A leg brace closes in front of the calf with a 30 mm loop-faced strap. This part is what the strap grips on the outer side. Measure from the front edge of the outer side bar, which is 20 mm wide and 5 mm thick. Inside the bar lies a metal band: it runs straight back for 30 mm, then turns half-round with an outside radius of 61 mm. The strap's centreline is 3 mm below the band's.

The strap passes over the bar and ends 64 degrees round the band, counted from the side. It needs about 20 mm of further travel for tightening, and pulls with up to 110 N. The wearer opens it by hand every day, so the part wears out and must be replaceable with the frame left whole. We make four braces a year.

Self-adhesive hook tape answers both the grip and the renewal: it is cut flat, stuck on bar and band, and peeled off when worn. The strap loads it in shear, which this tape takes at 15 N/cm².

It is 30 mm wide, like the strap, and 1 mm thick. From the bar's front edge it runs straight for 34 mm, bends at a 10 mm radius and slants down 23 mm until it meets the band as a tangent. So there is no sharp fold at the bar's 5 mm step.

It then follows the band to 84 degrees, 20 degrees past the strap's end, which gives 21 mm for tightening. The whole strip is about 121 mm long. The strap covers some 100 mm of it, but 42 mm of that spans the gap behind the bar, where the tape sticks to nothing. The other 58 mm, or 17 cm², is good for about 260 N against the 110 asked.

CAD program (build123d, mm):

```python
"""Calf hook pad."""

from collections import namedtuple
from math import acos, atan2, cos, degrees, hypot, radians, sin, sqrt
from build123d import *

OFFSET = 22  # the bars run this far ahead of the knee axis
KNEE_HALF = 56
BAR_W = 20
BAR_T = 5
SEAT_FLOOR = 5
BAND_W = 38
STRAP_W = 30
STRAP_DROP = 3
STRAP_BEND = 10
STRAP_BRIDGE = 14
Cuff = namedtuple("Cuff", "z y half rear front side width drop", defaults=[1, BAND_W, STRAP_DROP])
CALF_CUFF = Cuff(-111, 0, KNEE_HALF + SEAT_FLOOR, -59, 79)
HOOK_T, HOOK_END = 1, 84
CUT = Mode.SUBTRACT
HANG = (Align.CENTER, Align.CENTER, Align.MAX)
FLIP = Rot(180, 0, 0)


def polar(r, angle, centre=(0, 0)):
    return centre[0] + r * cos(radians(angle)), centre[1] + r * sin(radians(angle))


def hole(place, d, depth, mouth=0, core=None):
    """A hole down the -Z of place, with a 90 degree mouth; core is (d, depth) of a drilled end with its point."""
    with Locations(place):
        Cylinder(d / 2, depth, align=HANG, mode=CUT)
        if mouth:
            Cone(d / 2, mouth / 2, (mouth - d) / 2, align=HANG, mode=CUT)
        if core:
            Cylinder(core[0] / 2, core[1], align=HANG, mode=CUT)
            with Locations((0, 0, -core[1])):
                Cone(0, core[0] / 2, 0.3 * core[0], align=HANG, mode=CUT)


def stations(moves, thick):
    """(x, z, heading) of the underside after each move."""
    x, z, heading = 0, 0, 0
    found = [(x, z, heading)]
    for move in moves:
        if isinstance(move, tuple):
            angle, r = move
            r = r + thick if angle > 0 else -r
            x, z = polar(r, heading + angle - 90, polar(r, heading + 90, (x, z)))
            heading += angle
        else:
            x, z = polar(move, heading, (x, z))
        found.append((x, z, heading))
    return found


def on_strip(moves, thick, k):
    """The place on the underside where move k begins."""
    x, z, heading = stations(moves, thick)[k]
    return Pos(x, 0, z) * Rot(0, -heading, 0)


def side_view(moves, thick):
    marks = stations(moves, thick)
    faces = [[polar(lift, heading + 90, (x, z)) for x, z, heading in marks] for lift in (0, thick)]
    with BuildSketch() as sketch:
        with BuildLine():
            for points in faces:
                for move, a, b, mark in zip(moves, points, points[1:], marks):
                    if isinstance(move, tuple):
                        TangentArc(a, b, tangent=polar(1, mark[2]))
                    elif move:
                        Line(a, b)
            for end in (0, -1):
                Line(faces[0][end], faces[1][end])
        make_face()
    return sketch.sketch


def strip(moves, thick, width):
    extrude(Plane.XZ * side_view(moves, thick), amount=width / 2, both=True)


Strip = namedtuple("Strip", "moves thick width holes", defaults=[()])  # holes: (move, along, across, d)


def band_leg(cuff):
    return OFFSET + BAR_W / 2 - cuff.rear - cuff.half


def overlap(cuff, lift, end):
    """From the front edge of a bar, over the bar and the gap behind it, down onto the band and round to the angle end."""
    back, out = BAR_W + STRAP_BRIDGE - band_leg(cuff), cuff.half + BAR_T - STRAP_BEND
    dip = degrees(atan2(back, out) + acos((cuff.half - STRAP_BEND) / hypot(back, out)))
    slant = sqrt(back ** 2 + out ** 2 - (cuff.half - STRAP_BEND) ** 2)
    return [BAR_W + STRAP_BRIDGE, (-dip, STRAP_BEND + lift), slant, (dip - end, cuff.half + lift), 0]


def hook_pad(cuff):
    """Self-adhesive on bar and band, which the strap loads in shear; it peels off for renewal."""
    return Strip(overlap(cuff, 0, HOOK_END), HOOK_T, STRAP_W)


shape = hook_pad(CALF_CUFF)

with BuildPart() as piece:
    strip(shape.moves, shape.thick, shape.width)
    for k, along, across, d in shape.holes:
        hole(on_strip(shape.moves, shape.thick, k) * Pos(along, across, 0) * FLIP, d, shape.thick)

result = piece.part
```
